On a milling motor that turns at up to 25,000 rpm, a nut closes a collet on the cutter's 8 mm shank. Positions are measured forward from the spindle's front end.

- The spindle carries an M16 x 1 male thread, from 0 to 12.8 mm behind its front end. The machine's clamp begins 19 mm behind it.
- When closed, the collet's tip stands 9 mm ahead. Its head has a front cone of 30 degrees a side, from 11.6 to 14 mm diameter. The head's rear face is 5.7 mm ahead, and a 12.8 mm neck follows. Four slits make the head slightly springy.
- The user tightens to 12 N m with a 17 mm open spanner.
- Loosening the nut must draw the collet out of its taper. With the nut off, the collet must come out by hand, without tools.
- The nut must not unbalance the spindle.
- Metal chips and frequent cutter changes are normal.
- We need 20,000 a year.

Tightening to 12 N m pushes the collet with roughly 12 / (0.2 x 0.016) = 3,750 N. The nut's cone touches it between 12 and 13 mm diameter, a projected 19.6 mm2, so the pressure is about 190 MPa, and it slides while it presses. I therefore turn the nut from 42CrMo4, harden it and grind the cone. The surface is blackened.

The 17 mm hexagon is 4 mm long. Behind it the nut is round, 22 mm across, with 13 mm of thread.

A 15 mm groove takes the collet's head. Behind it stands a lip with a 13.9 mm bore, 0.4 mm off centre. On its near side it reaches to 6.55 mm from the axis and catches the 7 mm head radius by 0.45 mm. Pushed 0.4 mm aside, the head lines up with the bore, and its fingers give the last 0.1 mm.

That bore alone would unbalance the nut. The thread's relief, 17 mm across and 2 mm wide, therefore lies 0.25 mm off centre the other way.

CAD program (build123d, mm):

```python
"""Collet nut, placed as when closed. x runs backward along the spindle's axis; the spindle's front end is at x = -19."""

from math import radians, tan
from build123d import *

CUT = Mode.SUBTRACT
TIP = -28
NUT_D, NUT_END, NUT_AF, HEX_END, NUT_MOUTH = 22, -7, 17, -24, 12
THREAD_D = 16
RELIEF_W = 2
NUT_THROAT, NUT_ROOM, ROOM_W, NUT_LIP, LIP_OFFSET = 13, 15, 3, 13.9, 0.4
NUT_RELIEF, NUT_RELIEF_D, RELIEF_OFFSET = -22, 17, -0.25  # the thread's relief lies off centre the other way, and balances the lip
COLLET_NOSE = 11.6
NOSE_ANGLE = 30


def turned(*points):
    """The solid of revolution about X with this outline of (x, radius)."""
    with BuildPart() as solid:
        with BuildSketch():
            Polygon(*points, align=None)
        revolve(axis=Axis.X)
    return solid.part


def ring(x, length, d, bore=0):
    return turned((x, bore / 2), (x + length, bore / 2), (x + length, d / 2), (x, d / 2))


def across(x):
    """Sketch plane square to the spindle, in (y, z)."""
    return Plane.YZ.offset(x)


def on_nose(d):
    return TIP + (d - COLLET_NOSE) / 2 / tan(radians(NOSE_ANGLE)), d / 2


def nut_outline():
    r = NUT_D / 2
    return [(TIP, 7.4), (TIP + 1.3, 9.6), (HEX_END, 9.6), (HEX_END, r - 1), (HEX_END + 1, r), (NUT_END - 1.2, r), (NUT_END, r - 1.2)]


groove, thread = on_nose(NUT_THROAT)[0], NUT_RELIEF + RELIEF_W
with BuildPart() as nut:
    add(turned((TIP, 0), *nut_outline(), (NUT_END, 0)))
    add(turned((TIP, 0), (TIP, NUT_MOUTH / 2), on_nose(NUT_MOUTH), on_nose(NUT_THROAT), (NUT_END, NUT_THROAT / 2), (NUT_END, 0)), mode=CUT)
    add(ring(groove, ROOM_W, NUT_ROOM), mode=CUT)
    with Locations((0, LIP_OFFSET)):  # the off-centre lip draws the collet out of its cone, and lets go of it when it is pushed aside
        add(ring(groove + ROOM_W, RELIEF_W, NUT_LIP), mode=CUT)
    with Locations((0, RELIEF_OFFSET)):
        add(ring(NUT_RELIEF, RELIEF_W, NUT_RELIEF_D), mode=CUT)
    add(ring(thread, NUT_END - thread, THREAD_D), mode=CUT)
    with BuildSketch(across(TIP)):
        Circle(NUT_D / 2)
        RegularPolygon(NUT_AF / 2, 6, major_radius=False, rotation=30, mode=CUT)
    extrude(amount=HEX_END - TIP, mode=CUT)

result = nut.part
```
